- Walking surface of a lift-out floor panel in cleanrooms and computer rooms.
- It covers the panel's flat aluminium top, 599.8 mm square with 0.8 mm corners, right to the edge. The next panel's covering is 0.2 mm away.
- Shoes, trolley wheels and rack feet bear on it: up to 4.45 kN on a 25 mm square.
- The panel, about 12 kg in all, is lifted by a suction cup on this surface.
- Static must pass from shoes to the aluminium through less than 10 megohm.
- No dust or loose fibres; wiped clean often.
- Room: up to 4 mm thick and 2 kg.
- 60,000 a year.

Suction lifting and wiping call for a smooth, closed surface; static calls for a conductive one. Conductive PVC sheet gives both, at 10 kilohm to 1 megohm. Carpet would leak under the cup, and a bare metal top would give charge no resistance to drain through.

The sheet is 2 mm thick and weighs about 1 kg: 0.72 litres at 1.4 kg/l. It lies on metal everywhere, so it is squeezed and not bent: 4,450 N / 625 mm² = 7 MPa.

Conductive glue over the whole face carries charge and the lifting pull. It must stay elastic, because vinyl moves more with heat than aluminium does.

A steel-rule die cuts the tile oversize, and a router trims it flush with the panel, so the die need not hold the 0.2 mm joint. The upper edge gets a 0.5 mm bevel, so wheels and shoes catch it less where two panels meet.

The part in CadQuery (millimetres):

```python
"""Tile."""

import cadquery as cq

GRID = 600  # EN 12825 floor module
PANEL = GRID - 0.2  # +0/-0.1, which leaves a joint to the next panel
TILE_T, TILE_BEVEL = 2, 0.5
LIP_CORNER_R = 0.8

tile = (
    cq.Workplane("XY")
    .box(PANEL, PANEL, TILE_T, centered=(True, True, False))
    .edges("|Z")
    .fillet(LIP_CORNER_R)
    .faces(">Z")
    .edges()
    .chamfer(TILE_BEVEL)
)

result = tile
```
